This compound gear takes a motor's speed down in two meshes. It turns freely on a fixed, hardened 2 mm pin between two flat faces 8.2 mm apart. Take the rear face as zero.

- Input: a brass pinion, 11 teeth, module 0.4, shift +0.3, axis 10.2 mm away, from 4.4 to 7.9 mm. The ratio here is 40 to 11.
- Output: a nylon wheel, 38 teeth, module 0.5, shift -0.3, axis 12.5 mm away, from 1.2 to 4.4 mm.

The pressure angle is 20° throughout. The gear runs at 1,900 rpm under load and up to 2,500 rpm free, both ways, in grease. The highest torque on it is 16 mN m. It should be quiet and cheap at 100,000 a year.

The given centre distances and ratio lead to a 40-tooth wheel of module 0.4 and a 12-tooth pinion of module 0.5. One acetal moulding holds both, so no joint between them has to carry torque. Acetal also runs well against the brass on one side and the nylon on the other.

The pinion's teeth carry 16 ÷ 3 = 5.3 N over a 3.2 mm face, about 11 MPa at the root, so strength isn't the limit.

The wheel is only 2.6 mm wide, because it is fast and lightly loaded. Shallow pockets on both faces leave a 1.6 mm web, which brings the sections closer together and helps the rim shrink round.

The hub is 7.8 mm long, with 0.2 mm free at each end. Its 2.15 mm bore runs loosely on the pin, with a lead-in at the rear end.

CAD program (CadQuery, mm):

```python
"""First gear. Z runs toward the front; the rear face, the brief's zero, lies at Z = 9.1."""

import math
import cadquery as cq

DRAFT, RIB_DRAFT = 1, 0.6  # the small radii at the roots of ribs and bosses are left off
LEAD = 0.3  # lead-in chamfers
PRESSURE_ANGLE, SHIFT, BACKLASH = 20, 0.3, 0.06  # small gears are shifted out, large ones in
DEDENDUM = 1.4  # in modules; moulded teeth have a full round root, deep enough for the mating tips when the nylon swells
FIRST_WHEEL, SECOND_WHEEL = (14.1, 16.7), (10.3, 13.5)  # the fast wheels are narrower
GEAR_ENDS, GEAR_HUB, GEAR_BORE, GEAR_WEB, GEAR_RIM = (9.3, 17.1), 4.2, 2.15, 1.6, 1.5


def tan(degrees):
    return math.tan(math.radians(degrees))


def polar(radius, degrees):
    return radius * math.cos(math.radians(degrees)), radius * math.sin(math.radians(degrees))


def shift_of(teeth):
    return SHIFT if teeth < 30 else -SHIFT


def tip_radius(module, teeth):
    return module * (teeth / 2 + 1 + shift_of(teeth))


def root_radius(module, teeth):
    return module * (teeth / 2 - DEDENDUM + shift_of(teeth))


def spur_gear(module, teeth, low, high):
    """A spur gear with a tooth on +X; one arc joins each flank to the next."""
    pitch, root, tip = module * teeth / 2, root_radius(module, teeth), tip_radius(module, teeth)
    base = pitch * math.cos(math.radians(PRESSURE_ANGLE))
    thick = module * (math.pi / 2 + 2 * shift_of(teeth) * tan(PRESSURE_ANGLE)) - BACKLASH

    def half_angle(radius):
        rolled = math.acos(min(base / radius, 1))
        return math.degrees(thick / 2 / pitch + tan(PRESSURE_ANGLE) - math.tan(rolled) + rolled) - PRESSURE_ANGLE

    foot = root
    for _ in range(20):  # the round root meets the flank at a tangent
        gap = math.radians(180 / teeth - half_angle(foot))
        slope = gap + math.acos(min(base / foot, 1))
        foot = root / (math.cos(gap) - math.sin(gap) * (1 - math.sin(slope)) / math.cos(slope))
    start = max(foot, base)
    middle = start + 0.45 * (tip - start)
    start_angle, middle_angle, tip_angle = half_angle(start), half_angle(middle), half_angle(tip)

    outline = cq.Workplane("XY", origin=(0, 0, low)).moveTo(*polar(foot, -start_angle))
    for turn in (360 * k / teeth for k in range(teeth)):
        if start > foot:
            outline = outline.lineTo(*polar(start, turn - start_angle))
        outline = (
            outline.threePointArc(polar(middle, turn - middle_angle), polar(tip, turn - tip_angle))
            .threePointArc(polar(tip, turn), polar(tip, turn + tip_angle))
            .threePointArc(polar(middle, turn + middle_angle), polar(start, turn + start_angle))
        )
        if start > foot:
            outline = outline.lineTo(*polar(foot, turn + start_angle))
        outline = outline.threePointArc(
            polar(root, turn + 180 / teeth), polar(foot, turn + 360 / teeth - start_angle)
        )
    return outline.close().extrude(high - low)


def turned(*points):
    """A profile of (radius, z) points, turned about Z."""
    return cq.Workplane("XZ").polyline(points).close().revolve(360, (0, 0), (0, 1))


def ring_pocket(inner, outer, mouth, floor):
    flare = abs(floor - mouth) * tan(2 * DRAFT)
    return turned((inner, mouth), (outer + flare, mouth), (outer, floor), (inner + flare, floor))


wheel = 0.4, 40  # module, teeth
wheel_levels = FIRST_WHEEL
pinion = 0.5, 12
pinion_levels = (SECOND_WHEEL[0] - 0.4, FIRST_WHEEL[0])
rear, front = GEAR_ENDS

low, high = wheel_levels
deep = (high - low - GEAR_WEB) / 2
rim = root_radius(*wheel) - GEAR_RIM

gear = (
    spur_gear(*wheel, low, high)
    .cut(ring_pocket(tip_radius(*pinion) + 0.2, rim, low, low + deep))
    .cut(ring_pocket(GEAR_HUB / 2 + 0.3, rim, high, high - deep))
    .union(spur_gear(*pinion, *pinion_levels))
)

middle = (low + high) / 2
for end in GEAR_ENDS:
    hub = GEAR_HUB / 2 - 0.1
    gear = gear.union(
        turned((0, middle), (hub + abs(end - middle) * tan(RIB_DRAFT), middle), (hub, end), (0, end))
    )

bore = GEAR_BORE / 2
gear = gear.cut(turned((0, rear), (bore + LEAD, rear), (bore, rear + LEAD), (bore, front), (0, front)))

result = gear
```
